Please design the load-carrying body of a rack shelf that hangs on two front posts, with nothing behind them. We need 4,000 a year.

Measure from the rack's centreline, the front faces of the posts and the lower boundary of the 44.45 mm unit.
- Post inner edges: 225 mm either side.
- M6 screws: 232.55 mm either side, at heights 6.35 and 38.1 mm, under 12 mm washers.
- Front outline: 482.6 mm wide, within 0.4 mm, and at most 43.65 mm high.

It carries equipment 440 mm wide and 450 mm deep, 245 N evenly spread, acting 250 mm behind the posts. Loaded, it must stay in its unit and spring back afterwards. Equipment slides in from the front without a step. Other sites lay hand tools on the same stock item, and there it must hinder them from rolling off at front and back.

Cable ties 5 mm wide must pass through it. Keep it under 4.5 kg, cheap, and safe for bare hands in a dry room.

The load puts 31 N m on each side, before self-weight, into a joint less than 45 mm high. I fold the body from one laser-cut blank of 2 mm S355MC, EN 10149-2, and powder coat it. This cold-forming grade takes the 1.6 mm inside radius either way of the grain; plain structural S355 could crack there. Mild steel would have little margin at the ear folds, and 2.5 mm sheet would weigh about 5 kg.

Flanges 442 mm apart clear the equipment, and at 446 mm outside they pass the posts. They taper from 35 mm above the deck at the ears to 21 mm at the rear, where the moment vanishes. A heel carries each ear's fold down beside the lower screw, and a 2 mm relief frees it from the deck.

The ears lean 0.6° from square, so the mounted deck rises 5.3 mm to the rear and has room to sag. Lips 8 mm high stiffen the free edges; turned up, they hinder tools from rolling off. The 9.5 × 7 mm slots sit symmetrically in the ears, so either way up fits. Four 6.5 mm deck holes take the ties.

The part in CadQuery (millimetres):

```python
"""Shelf. The right half is built with its deck level, then mirrored. The origin is the middle of the front lower edge."""

import math

import cadquery as cq

T = 2.0
BEND_R = 1.6  # inside every fold, 0.8 T
FOLD = BEND_R + T  # outside radius of a fold
CORNER_R = 1.0  # small corners of the blank
WIDTH = 482.6
HEIGHT = 43.0
RACK_PITCH_X = 465.1
RACK_PITCH_Z = 31.75
SLOT_L, SLOT_W = 9.5, 7.0  # for M6 rack screws
EAR_R = 4.0
DEPTH = 508.0
USABLE_W = 440.0
SIDE_PLAY = 1.0  # for the coat and the scatter of the folds
INNER = USABLE_W / 2 + SIDE_PLAY  # flanges and ear folds stay inside the 450 between the posts, EIA-310
DECK_TOP = 8.0  # over the lower edges of ears and lips
FLANGE_BASE = DECK_TOP + BEND_R  # where the flange leaves its fold
REAR_H = 29.0  # the flanges taper to this height
RAKE = 0.6  # degrees: the empty deck rises to the rear, so that the loaded one stays in its unit
HOLE_D = 6.5
HOLE_PITCH_X = 340.0
HOLE_PITCH_Y = 458.0
HEEL_Z = 5.0  # its lower edge
HEEL_L = 8.0  # from the front face
RELIEF_W = T  # the round-ended slit between heel and deck
ROOT = HEEL_L + RELIEF_W  # the fold between deck and flange begins here
APRON_L = 433.0  # the deck's front edge; its corners leave room in the blank for the heels
FRONT_LIP_L = 400.0  # leaves room in the blank for the feet of the ears
REAR_LIP_L = 438.0  # runs up to the folds of the flanges


def fold_section(plane, leg):
    """Section of one fold: its outer corner at the origin, its leg along +u, its open end toward +v."""
    outside = FOLD - FOLD * math.sqrt(0.5)
    inside = FOLD - BEND_R * math.sqrt(0.5)
    return (
        cq.Workplane(plane)
        .moveTo(FOLD, 0)
        .lineTo(leg, 0)
        .lineTo(leg, T)
        .lineTo(FOLD, T)
        .threePointArc((inside, inside), (T, FOLD))
        .lineTo(0, FOLD)
        .threePointArc((outside, outside), (FOLD, 0))
        .close()
    )


def edges_at(part, *points):
    """The edge whose middle lies nearest to each point."""
    return part.newObject(
        [part.edges(cq.selectors.NearestToPointSelector(point)).val() for point in points]
    )


def leaned(y, z):
    """A place on the upright ear, as (y, z) along and above the deck."""
    angle = math.radians(RAKE)
    return (
        y * math.cos(angle) + z * math.sin(angle),
        z * math.cos(angle) - y * math.sin(angle),
    )


def ear():
    """The right ear with its fold, upright."""
    part = fold_section(
        cq.Plane((INNER, 0, 0), (1, 0, 0), (0, 0, 1)), WIDTH / 2 - INNER
    ).extrude(HEIGHT)

    # Flat foot under the heel, and the corners
    step = (
        cq.Workplane(origin=(INNER, 0, 0))
        .box(FOLD, FOLD, HEEL_Z, centered=False)
        .edges("|Y and >X and >Z")
        .fillet(CORNER_R)
    )
    part = part.cut(step).edges("|Y and >X").fillet(EAR_R)
    part = edges_at(part, (INNER + FOLD, T / 2, 0)).fillet(CORNER_R)

    # Rack slots, EIA-310
    slots = (
        cq.Workplane("XZ", origin=(RACK_PITCH_X / 2, 0, HEIGHT / 2))
        .rarray(1, RACK_PITCH_Z, 1, 2)
        .slot2D(SLOT_L, SLOT_W)
        .extrude(-T)
    )
    return part.cut(slots)


outer, rear, deck_under = INNER + T, DEPTH - FOLD, DECK_TOP - T

# Deck, with its fold up to the flange
deck = fold_section(
    cq.Plane((outer, ROOT, deck_under), (-1, 0, 0), (0, 1, 0)), outer
).extrude(rear - ROOT)
apron = cq.Workplane(origin=(0, FOLD, deck_under)).box(
    APRON_L / 2, ROOT - FOLD, T, centered=False
)

# Tapered flange, with its heel and the end of the relief
flange = (
    cq.Workplane("YZ", origin=(INNER, 0, 0))
    .moveTo(*leaned(FOLD, HEEL_Z))
    .lineTo(HEEL_L, HEEL_Z)
    .lineTo(HEEL_L, FLANGE_BASE)
    .threePointArc(
        (HEEL_L + RELIEF_W / 2, FLANGE_BASE + RELIEF_W / 2), (ROOT, FLANGE_BASE)
    )
    .lineTo(rear, FLANGE_BASE)
    .lineTo(rear, REAR_H)
    .lineTo(*leaned(FOLD, HEIGHT))
    .close()
    .extrude(T)
)

# Front lip
front_lip = fold_section(
    cq.Plane((0, 0, DECK_TOP), (0, 0, -1), (1, 0, 0)), DECK_TOP
).extrude(FRONT_LIP_L / 2)

# Rear lip
rear_lip = fold_section(
    cq.Plane((0, DEPTH, DECK_TOP), (0, 0, -1), (-1, 0, 0)), DECK_TOP
).extrude(-REAR_LIP_L / 2)

# Ear, folded outward on a line that leans by the rake
shelf = (
    deck.union(apron)
    .union(flange)
    .union(ear().rotate((0, 0, 0), (1, 0, 0), -RAKE))
    .union(front_lip)
    .union(rear_lip)
)

# Corners of the relief, the heel, the flange and the lips
shelf = edges_at(
    shelf,
    (APRON_L / 2, FOLD, DECK_TOP - T / 2),
    (APRON_L / 2, ROOT, DECK_TOP - T / 2),
    (INNER + T / 2, HEEL_L, HEEL_Z),
    (INNER + T / 2, rear, REAR_H),
    (FRONT_LIP_L / 2, T / 2, 0),
    (REAR_LIP_L / 2, DEPTH - T / 2, 0),
).fillet(CORNER_R)
shelf = shelf.mirror("YZ", union=True)

# Deck holes
holes = (
    cq.Workplane(origin=(0, DEPTH / 2, deck_under))
    .rarray(HOLE_PITCH_X, HOLE_PITCH_Y, 2, 2)
    .circle(HOLE_D / 2)
    .extrude(T)
)

result = shelf.cut(holes)
```
